We need a fifth of the lander's ten-sided floor, centred on a leg bay; ten a year. Positions are (outward, across) in mm from the lander's axis. Underside z = 0; everything above stands at z = 30. The outer faces lie 1,176.8 mm out.

- Core: M8 at (828, ±130) in this bay, and the nearer one in each neighbouring bay.
- Middle of the floor: open to radius 800, as the core's round lagging, 799 mm in radius, hangs in it.
- Fins along ±18°: M10 at radii 965 and 1,210, 8 mm dowels at 1,000 and 1,175.
- Leg braces: 16 mm shoulder screws at (980, ±130) and (1,015, ±130), 18 kN along each brace.
- Cruise stage: M12 with a 24 × 5 mm spigot seat at radius 900, +18°, 50 kN.
- Thrusters: M6 at radius 1,150, ±28 across each corner.
- Shield: M6 at (1,160, 0 and ±120); stays at (985, ±220).
- Soil launcher: M6 at (1,065 ± 50, 70) in the −36° bay.
- Rim: M6, 150 mm either side of each face's middle.

Plate comes 1.5 m wide.

The sector ends at the middle of the two neighbouring bays, so both fins and both braces of a leg stand on one piece. It is then 1,383 mm wide and fits the plate.

I rout it from 30 mm 6061-T6. Nine pockets, open downward, take out weight and leave a 4 mm skin on top; their 10 mm corners suit a stout cutter. The launcher's screws pass through this skin, with their heads inside a pocket.

Along each corner I leave a solid strip about 91 mm wide, because the fin's foot and the carrier bolt both load it. Above its spigot seat the M12 keeps 25 mm of thread. At 50 kN that is about 50,000 / (π × 12 × 25 × 0.75) = 71 MPa of shear, which the plate bears without an insert. The fin screws' heads sit in counterbores in the underside.

CAD program (build123d, mm):

```python
"""Floor sector."""

import math
from collections import namedtuple
from build123d import *

def sin(angle): return math.sin(math.radians(angle))


def cos(angle): return math.cos(math.radians(angle))


def tan(angle): return math.tan(math.radians(angle))


def spun(angle, x, y=0.0, *z):
    """A point turned about Z."""
    return (x * cos(angle) - y * sin(angle), x * sin(angle) + y * cos(angle), *z)


UP = (0, 0, 1)
DOWN = (0, 0, -1)
IN = (-1, 0, 0)
BOTH = (1, -1)
LEAD = 0.5  # lead-in chamfer of bores, spigots and shaft ends
PITCH = {3: 0.5, 4: 0.7, 5: 0.8, 6: 1.0, 8: 1.25, 10: 1.5, 12: 1.75, 16: 2.0}
CLEAR = {3: 3.4, 4: 4.5, 5: 5.5, 6: 6.6, 8: 9, 10: 11, 12: 13.5}
Bore = namedtuple("Bore", "at way d depth through thread pitch length reamed sink counter", defaults=(True, 0, 0, 0, False, 0, None))


def plain(at, way, d, depth, through=True, counter=None):
    return Bore(at, way, d, depth, through, counter=counter)


def reamed(at, way, d, depth, through=True):
    return Bore(at, way, d, depth, through, reamed=True, sink=d + 2 * LEAD)


def tapped(at, way, screw, length, through=False, pitch=None, counter=None):
    pitch = pitch or PITCH[screw]
    core = round((screw - pitch) * 10 + 0.01) / 10
    return Bore(at, way, core, length + (0 if through else 3 * pitch), through, screw, pitch, length, counter=counter)


HALF = 18
BODY_R = 1250
BODY_A = BODY_R * cos(HALF)  # from the axis to the middle of a face
FLOOR_T = 30
POCKET_R = 10
RIM_T, RIM_SCREW = 12, 150
FLOOR_IN, FLOOR_A, FLOOR_SKIN = 800, BODY_A - RIM_T, 4
CORE_SCREW = (828, 130)
CARRIER_R = 900
CARRIER_SEAT = (24, 5)
THRUSTER_R = 1150
THRUSTER_SCREW = 28
FIN_FOOT_SCREWS = (965, 1210)
FIN_DOWELS, DOWEL_D, DOWEL_L = (1000, 1175), 8, 28  # they place a leg's two fins on their floor sector
LAUNCHER_AT = (1065, 70)
LAUNCHER_SCREW = 50
PIN_HOLE = 16.25
BRACE_Y = 130
BRACE_X = 1055
FOOT_SCREWS = (-40, -75)
SHIELD_SCREW_X = 1160
SHIELD_SCREWS = (-120, 0, 120)
STAY_SCREW_X = 985
STAY_Y = 220


def bay_pocket(face, side, a0, a1, b0, land):
    """A pocket in one half of a face: from a0 to a1 outward, and from b0 off the face's middle to a land beside the corner."""
    return [spun(face, a, side * b) for a, b in ((a0, b0), (a1, b0), (a1, a1 * tan(HALF) - land), (a0, a0 * tan(HALF) - land))][::side]


FLOOR_POCKETS = [[(1010, -105), (1130, -105), (1130, 105), (1010, 105)],
                 *[bay_pocket(0, s, *size) for s in BOTH for size in ((850, 960, 18, 48), (1010, 1130, 155, 48))],
                 *[bay_pocket(s * 2 * HALF, -s, *size) for s in BOTH for size in ((850, 970, 12, 48), (985, 1150, 12, 48))]]
SECTOR_SPOTS = [spun(a, CORE_SCREW[0], s * CORE_SCREW[1]) for a, s in ((0, 1), (0, -1), (2 * HALF, -1), (-2 * HALF, 1))]
FLOOR_HOLES = [*[plain((x, y, 0), UP, CLEAR[8], FLOOR_T, counter=(15, 9)) for x, y in SECTOR_SPOTS],
               *[plain(spun(s * HALF, r, 0, 0), UP, CLEAR[10], FLOOR_T, counter=(18, 11)) for s in BOTH for r in FIN_FOOT_SCREWS],
               *[plain(spun(s * HALF, THRUSTER_R, t * THRUSTER_SCREW, 0), UP, CLEAR[6], FLOOR_T) for s in BOTH for t in BOTH],
               *[reamed(spun(s * HALF, r, 0, FLOOR_T), DOWN, DOWEL_D, DOWEL_L / 2, False) for s in BOTH for r in FIN_DOWELS],
               *[plain((BRACE_X + x, s * BRACE_Y, 0), UP, PIN_HOLE, FLOOR_T) for x in FOOT_SCREWS for s in BOTH],
               *[plain(spun(-2 * HALF, LAUNCHER_AT[0] + s * LAUNCHER_SCREW, LAUNCHER_AT[1], FLOOR_T), DOWN, CLEAR[6], FLOOR_SKIN) for s in BOTH],
               *[tapped((SHIELD_SCREW_X, y, 0), UP, 6, 15) for y in SHIELD_SCREWS], *[tapped((STAY_SCREW_X, s * STAY_Y, 0), UP, 6, 15) for s in BOTH],
               tapped(spun(HALF, CARRIER_R, 0, 0), UP, 12, FLOOR_T, True, counter=CARRIER_SEAT),
               *[tapped(spun(a, FLOOR_A, s * RIM_SCREW, FLOOR_T / 2), spun(a, *IN), 6, 15) for a, s in ((0, 1), (0, -1), (2 * HALF, -1), (-2 * HALF, 1))]]


def drill(holes):
    """Cuts a list of holes into the piece that is being built."""
    cutters = []
    for h in holes:
        mouth, lift = Plane(h.at, z_dir=h.way), 0.0 if h.sink or h.counter else 0.001
        cutters.append(Solid.make_cylinder(h.d / 2, h.depth + lift + 0.001 * h.through, mouth.offset(-lift)))
        if h.thread:
            cutters[-1] = cutters[-1].fuse(Solid.make_cylinder(h.thread / 2, h.length + lift + 0.001 * h.through, mouth.offset(-lift)))
        if h.sink:
            cutters[-1] = cutters[-1].fuse(Solid.make_cone(h.sink / 2, h.d / 2, (h.sink - h.d) / 2, mouth))
        if h.counter:
            cutters[-1] = cutters[-1].fuse(Solid.make_cylinder(h.counter[0] / 2, h.counter[1], mouth))
            if "pointed" in h.counter:
                cutters[-1] = cutters[-1].fuse(Solid.make_cone(h.counter[0] / 2, 0, h.counter[0] / 2 / tan(59), mouth.offset(h.counter[1])))
    for cutter in cutters:
        add(cutter, mode=Mode.SUBTRACT)


def outline(corners, radius=0):
    """A polygon; a third number at a corner, or radius for all, rounds it."""
    with BuildSketch() as sketch:
        with BuildLine():
            Polyline([c[:2] for c in corners], close=True)
        make_face()
        for c in corners:
            if r := c[2] if len(c) > 2 else radius:
                fillet(sketch.vertices().sort_by_distance((c[0], c[1], 0))[0], r)
    face = sketch.sketch.face()
    return face if face.normal_at().Z > 0 else -face


def sector_outline(inner, apothem):
    """A fifth of a ten-sided plate, from the middle of one face to the middle of the next but one."""
    with BuildSketch() as sketch:
        with BuildLine():
            Polyline(spun(-2 * HALF, inner), spun(-2 * HALF, apothem), spun(-HALF, apothem / cos(HALF)), spun(HALF, apothem / cos(HALF)), spun(2 * HALF, apothem), spun(2 * HALF, inner))
            ThreePointArc(spun(2 * HALF, inner), (inner, 0), spun(-2 * HALF, inner))
        make_face()
    return sketch.sketch


with BuildPart() as sector:
    extrude(sector_outline(FLOOR_IN, FLOOR_A), FLOOR_T, dir=UP)
    for corners in FLOOR_POCKETS:
        extrude(outline(corners, POCKET_R), FLOOR_T - FLOOR_SKIN, mode=Mode.SUBTRACT)
    drill(FLOOR_HOLES)

result = sector.part
```
